Inside a robot's dry box, a battery pack sits above two motors. This cradle carries it. Datum: midpoint of the four support posts, at the height of their tops; x across, y along, z up.

What it must do:
- Rest on posts at (±29, ±98), each with a 2.7 mm pilot for a 3.5 mm screw.
- Carry a pack 68 × 170 × 37.5 mm, 870 g, centred, in every attitude, also upright on a wall.
- Take the feet of a deck above, Ø11.6, over the same four screws. The deck's foam pad, 3 mm thick in a 2 mm gap, presses on the pack's top.
- Keep down two loose steel plates at |y| 107 to 109, whose tops lie at z -0.5, against 41 N at one end.
- Clear the motors, whose tops reach z -1.5.
- Pass two motor leads near (±15, -100), with plugs 14.9 × 5.8 mm already fitted.
- Fit a box 74.8 mm wide and 280 mm long inside.
- 20,000 a year.

With only 1.5 mm above the motors, nothing may hang below the post tops. So the cradle is a flat 2 mm floor with all its features on top. It is moulded in ABS and parted at the underside, which needs no slides.

The floor is 73.6 mm wide and leaves 0.6 mm a side in the box. At 236 mm it reaches past the steel plates and keeps them from rising more than their half millimetre. Their 41 N acts about 12 mm from a screw.

A fence 12 mm high surrounds the pack with 0.2 mm to spare on each side at its foot, and its draft opens upward to lead the pack in. On a wall it takes the pack's whole 8.5 N. The pack's middle lies 18.75 mm above the floor, higher than the fence, so the deck's foam pad must keep the pack from tipping out, and from falling out upside down. The fence ends short of the posts, so the deck's feet land on plain floor and one screw clamps both pieces.

Two windows, 14 × 20 mm, let the plugs through lengthwise.

CAD program (CadQuery, mm):

```python
"""Battery cradle, drawn at its height in the robot: the brief's datum, at the post tops, lies at z = 63.5."""

import cadquery as cq

BOTH = (1, -1)
FINE = 0.6  # draft of ribs and deep boxes
CLEAR_D = 3.9
BOX_X = 38
POST, POST_Z = (29, 98), 63.5  # under the battery cradle
PACK_SIZE = (68, 170, 37.5)
CRADLE_L = 236
CRADLE_T = 2


def level(z):
    """A workplane at height z that looks up."""
    return cq.Workplane("XY", origin=(0, 0, z))


def pad(z, width, depth, length, draft, r):
    """A block or pocket with round corners, which narrows from its foot by the draft."""
    profile = cq.Sketch().rect(width, depth).vertices().fillet(r)
    return level(z).placeSketch(profile).extrude(length, taper=draft)


floor, (width, length, height) = POST_Z + CRADLE_T, PACK_SIZE

plate = (
    level(POST_Z)
    .rect(2 * BOX_X - 2.4, CRADLE_L)
    .extrude(CRADLE_T)
    .edges("|Z")
    .fillet(4)
)
holes = (
    level(POST_Z)
    .rarray(2 * POST[0], 2 * POST[1], 2, 2)
    .circle(CLEAR_D / 2)
    .extrude(CRADLE_T)
)
windows = (  # windows for the motor leads
    level(POST_Z)
    .pushPoints([(s * 15, -100) for s in BOTH])
    .rect(14, 20)
    .extrude(CRADLE_T)
    .edges("|Z")
    .fillet(3)
)
fence = pad(floor, width + 4.8, length + 4.8, 12, FINE, 3)  # fence round the pack
pocket = pad(floor, width + 0.4, length + 0.4, 12, -FINE, 1)

result = plate.cut(holes).cut(windows).union(fence.cut(pocket))
```
